- Carries fuel tank, urea tank and half the engine's mounts beside a harvester's rear frame.
- Datum: x from the centreline, y rearward from the steering hinge, heights from the ground.
- Supports, tops at 1,340: frame side, x 255 to 270; brackets reaching x 935 at y 623, 1,460 and 2,810.
- Hood end walls: y 563 and 2,880. A tyre rises to 1,267 below.
- Bolted from above: fuel tank, M8, x 488/828, y 650/2,110; control module, M6, x 565/795, y 2,680/2,760.
- Threaded underneath: engine mounts, M16, x 335, y 1,560/2,200; cooler, M10, x 380, y 2,670/2,760; urea tank, M8, x 570/770, y 2,220/2,440; hood, M8, x 435/830, y 595/2,848.
- Tank drain: x 658, y 1,390.
- Full fuel tank 270 kg, resting on its ends; bumps add 1.5 g.
- 40 a year.

This is one flat S355 plate, 700 × 2,317 × 10 mm, laser-cut with all its holes in one setting, so the units on it line up without marking out. It is welded to the frame side and the three brackets.

The rear end of the fuel tank sits near the middle of the longest span, 1,350 mm. Half the tank at 2.5 times its weight is 3.3 kN, and 3,300 × 1,350 / 4 = 1.11 million N mm. Across the net width of 684 that gives 98 MPa.

Tank and module bolts go into threads in the plate, because a nut underneath would be hard to hold above the tyre. Ten millimetres gives M8 1.25 diameters of thread. Units with their own threads get clearance holes, for bolts from below. A 60 mm hole lets a socket reach the tank's drain plug.

The part in build123d (millimetres):

```python
"""Left deck."""

import math
from collections import namedtuple
from functools import cache
from build123d import *

S355 = "structural steel S355"
SLATE = "#2b343a paint"
Z = Vector(0, 0, 1)
CLEAR = {3: 3.2, 4: 4.5, 6: 6.6, 8: 9, 10: 11, 12: 13.5, 16: 17.5, 20: 22}  # clearance holes, ISO 273
Eye = namedtuple("Eye", "x y r")


def grid(xs, ys):
    return [(x, y) for x in xs for y in ys]


def both(value):
    return -value, value


def shifted(at, places):
    return [(at[0] + x, at[1] + y) for x, y in places]


def outline(*nodes):
    """A face through corners (x, y), rounded corners (x, y, r) and eyes, round which the edge wraps."""
    pairs = list(zip(nodes, nodes[1:] + nodes[:1]))
    sense = -1 if sum(a[0] * b[1] - a[1] * b[0] for a, b in pairs) < -1e-6 else 1
    runs = []
    for a, b in pairs:
        ra, rb = (sense * n.r if isinstance(n, Eye) else 0 for n in (a, b))
        angle = math.atan2(b[1] - a[1], b[0] - a[0]) + math.asin((ra - rb) / math.dist(a[:2], b[:2]))
        way = Vector(math.cos(angle), math.sin(angle))
        runs.append([Vector(*a[:2]) + way.cross(Z) * ra, Vector(*b[:2]) + way.cross(Z) * rb, way])
    edges = []
    for node, before, after in zip(nodes, runs[-1:] + runs, runs):
        if len(node) == 3 and not isinstance(node, Eye):
            back = node[2] * math.tan(math.radians(before[2].get_angle(after[2])) / 2)
            before[1], after[0] = before[1] - before[2] * back, after[0] + after[2] * back
    for run, after in zip(runs, runs[1:] + runs):
        if (run[1] - run[0]).length > 1e-4:
            edges.append(Edge.make_line(run[0], run[1]))
        if (after[0] - run[1]).length > 1e-4:
            edges.append(Edge.make_tangent_arc(run[1], run[2], after[0]))
    return Face(Wire(edges))


def oblong(x0, x1, y0, y1, r=0):
    return tuple((x, y, r) if r else (x, y) for x, y in ((x0, y0), (x1, y0), (x1, y1), (x0, y1)))


def plate(thick, nodes, *holes, windows=()):
    """Flat plate about z = 0. nodes: its outline, or the diameter of a disc; holes: (diameter, place, place, ...)."""
    with BuildPart() as part:
        with BuildSketch(Plane.XY.offset(-thick / 2)):
            if isinstance(nodes, (int, float)):
                Circle(nodes / 2)
            else:
                add(outline(*nodes))
            if windows:
                add([outline(*window) for window in windows], mode=Mode.SUBTRACT)
            for d, *places in holes:
                with Locations(*places):
                    Circle(d / 2, mode=Mode.SUBTRACT)
        extrude(amount=thick)
    return part.part


pieces = {}


def title(make):
    return make.__name__.removeprefix("make_").replace("_", " ").capitalize()


def listed(**entry):
    def note(make):
        pieces[title(make)] = entry if "bought" in entry else {"folder": make.__name__.removeprefix("make_"), **entry}
        return cache(make)
    return note


def made(material, finish, **more):
    return listed(material=material, finish=finish, **more)


FRAME_HALF, FRAME_WALL = 270, 15
FRAME_INSIDE = FRAME_HALF - FRAME_WALL
TAIL_Y = 2880
DECK_HALF = 955
DECK_WALL = 10
HOOD_Y = 563
ENGINE_MOUNTS = grid(both(335), (1560, 2200))
TRAVEL_MODULE = (680, 2720)
TANK_X = 658
TANK_Y = 680
FUEL_LONG = 1400
UREA_AT = (670, 2330)
COOLER_Y = 2715
TANK_DRAIN_Y = 710  # from a tank's front end
UREA_BOLTS = grid(both(100), both(110))
COOLER_BOLTS = grid(both(380), (COOLER_Y - 45, COOLER_Y + 45))
CLEAT_INSET = 32
CLEAT_BOLTS, MODULE_BOLTS = grid((435, 830), (HOOD_Y + CLEAT_INSET, TAIL_Y - CLEAT_INSET)), grid(both(115), both(40))


def tank_bolts(hand, long):
    return grid([hand * TANK_X + x for x in both(170)], (TANK_Y - 30, TANK_Y + long + 30))


def deck(hand, threads, *holes):
    mine = lambda places: [at for at in places if at[0] * hand > 0]
    return plate(DECK_WALL, oblong(*sorted((hand * FRAME_INSIDE, hand * DECK_HALF)), HOOD_Y, TAIL_Y), (CLEAR[16], *mine(ENGINE_MOUNTS)), (CLEAR[10], *mine(COOLER_BOLTS)),
                 (CLEAR[8], *[(hand * x, y) for x, y in CLEAT_BOLTS]), (60, (hand * TANK_X, TANK_Y + TANK_DRAIN_Y)), (8, *threads), *holes)


@made(S355, SLATE)
def make_left_deck():
    return deck(1, tank_bolts(1, FUEL_LONG), (CLEAR[8], *shifted(UREA_AT, UREA_BOLTS)), (6, *shifted(TRAVEL_MODULE, MODULE_BOLTS)))


result = make_left_deck()
```
